A toothed belt drives the input of the reducer that bends a robot's wrist. This is the driven pulley, bolted to the end of the reducer's hollow input shaft.

- Datum: the shaft's end face, 32 mm across, with a 19 mm bore and six M3 threads, 6.6 mm deep, on a 25.5 mm circle.
- Belt: HTD 5M, 9 mm wide, 350 mm long, centred 6.45 mm out from the datum.
- The motor's pulley has 22 teeth and a flange on both sides. Its axis is nominally 117.5 mm away and can be adjusted.
- The belt is slipped on from the open side after both pulleys are fixed.
- A cover's inner face is 16 mm from the datum.
- Peak torque 0.54 N m, reversing, at up to 4,000 rpm.
- Low inertia is wanted. The space is dry and closed.
- One per robot, 300 robots a year.

The belt's length fixes the teeth: 350 less twice 117.5 leaves 115 mm, or 23 teeth, for half the rim of each pulley. Both together have 46, so this one has 24. The peak belt pull is only 0.54 / 0.0191 = 28 N. Aluminium 6061 is ample and keeps the inertia low. It is turned from bar, and the grooves are milled.

The toothed face is 10.5 mm wide for the 9 mm belt. There is one flange, 42 mm across, on the reducer side. The outer side is open so that the belt slips on, and the motor pulley's two flanges keep it in line.

A spigot 3 mm long and 18.97 mm across centres the pulley in the shaft's bore. Six plain holes pass right through for M3 screws. Their 5.5 mm heads stay inside the groove bottoms, and 1.9 mm of metal remains between hole and groove. With the heads on, the stack is 14.7 mm high and clears the cover.

The part in CadQuery (millimetres):

```python
"""J5 pulley."""

import math
import cadquery as cq

CLEAR = {3: 3.4, 4: 4.5, 5: 5.5, 6: 6.6, 8: 9, 10: 11}  # ISO 273 medium
FIT = 0.03  # play of a spigot in its H7 bore
LEAD = 0.5  # lead-in chamfer

SW5_BORE = 19
SW5_END_PCD = 25.5
BELT_PITCH = 5
BELT_LINE = 0.57
PULLEY_FACE = 10.5
PULLEY_FLANGE = 1.2
GROOVE_DEPTH, GROOVE_ROOT, GROOVE_TIP, GROOVE_LEAN = 2.16, 1.56, 0.48, 7  # the 5M groove of JB/T 7512.2: depth, radii at root and tip, lean of a flank
J5_TEETH = 24
PULLEY_H = PULLEY_FLANGE + PULLEY_FACE
J5_PULLEY_R = J5_TEETH * BELT_PITCH / (2 * math.pi) - BELT_LINE
SPIGOT_R = (SW5_BORE - FIT) / 2
J5_PULLEY = [
    (7, -3),
    (SPIGOT_R - LEAD, -3),
    (SPIGOT_R, -3 + LEAD),
    (SPIGOT_R, 0),
    (21, 0),
    (21, PULLEY_FLANGE),
    (J5_PULLEY_R, PULLEY_FLANGE),
    (J5_PULLEY_R, PULLEY_H),
    (7 + LEAD, PULLEY_H),
    (7, PULLEY_H - LEAD),
]


def polar(r, angle):
    return r * math.cos(math.radians(angle)), r * math.sin(math.radians(angle))


def groove_side(r):
    """One side of a groove on +X: where the root runs into the flank, the flank into the tip's radius, the middle of that radius, and where it meets the rim."""
    flank, across = cq.Vector(*polar(1, GROOVE_LEAN)), cq.Vector(*polar(1, GROOVE_LEAN + 90))
    root = cq.Vector(r - GROOVE_DEPTH + GROOVE_ROOT, 0) + across * GROOVE_ROOT
    foot = root + across * GROOVE_TIP
    run = flank * (math.sqrt((r - GROOVE_TIP) ** 2 - foot.dot(across) ** 2) - foot.dot(flank))
    centre = foot + run
    outward = centre.normalized()
    middle = centre + (outward - across).normalized() * GROOVE_TIP
    return root, root + run, middle, outward * r


def grooves(r, teeth, z):
    """HTD 5M grooves, the first on +X."""
    root, tip, middle, rim = groove_side(r)
    groove = (
        cq.Workplane("XY", origin=(0, 0, z))
        .moveTo(rim.x, -rim.y)
        .threePointArc((middle.x, -middle.y), (tip.x, -tip.y))
        .lineTo(root.x, -root.y)
        .threePointArc((r - GROOVE_DEPTH, 0), (root.x, root.y))
        .lineTo(tip.x, tip.y)
        .threePointArc((middle.x, middle.y), (rim.x, rim.y))
        .lineTo(r + 1, rim.y)
        .lineTo(r + 1, -rim.y)
        .close()
        .extrude(PULLEY_FACE)
        .val()
    )
    return cq.Workplane("XY").polarArray(0, 0, 360, teeth).eachpoint(lambda loc: groove.moved(loc))


pulley = (
    cq.Workplane("XZ")
    .polyline(J5_PULLEY)
    .close()
    .revolve(360, (0, 0), (0, 1))
    .cut(grooves(J5_PULLEY_R, J5_TEETH, PULLEY_FLANGE))
)

screw_holes = (
    cq.Workplane("XY", origin=(0, 0, PULLEY_H))
    .polarArray(SW5_END_PCD / 2, 0, 360, 6)
    .circle(CLEAR[3] / 2)
    .extrude(-PULLEY_H - 0.5)
)

result = pulley.cut(screw_holes)
```
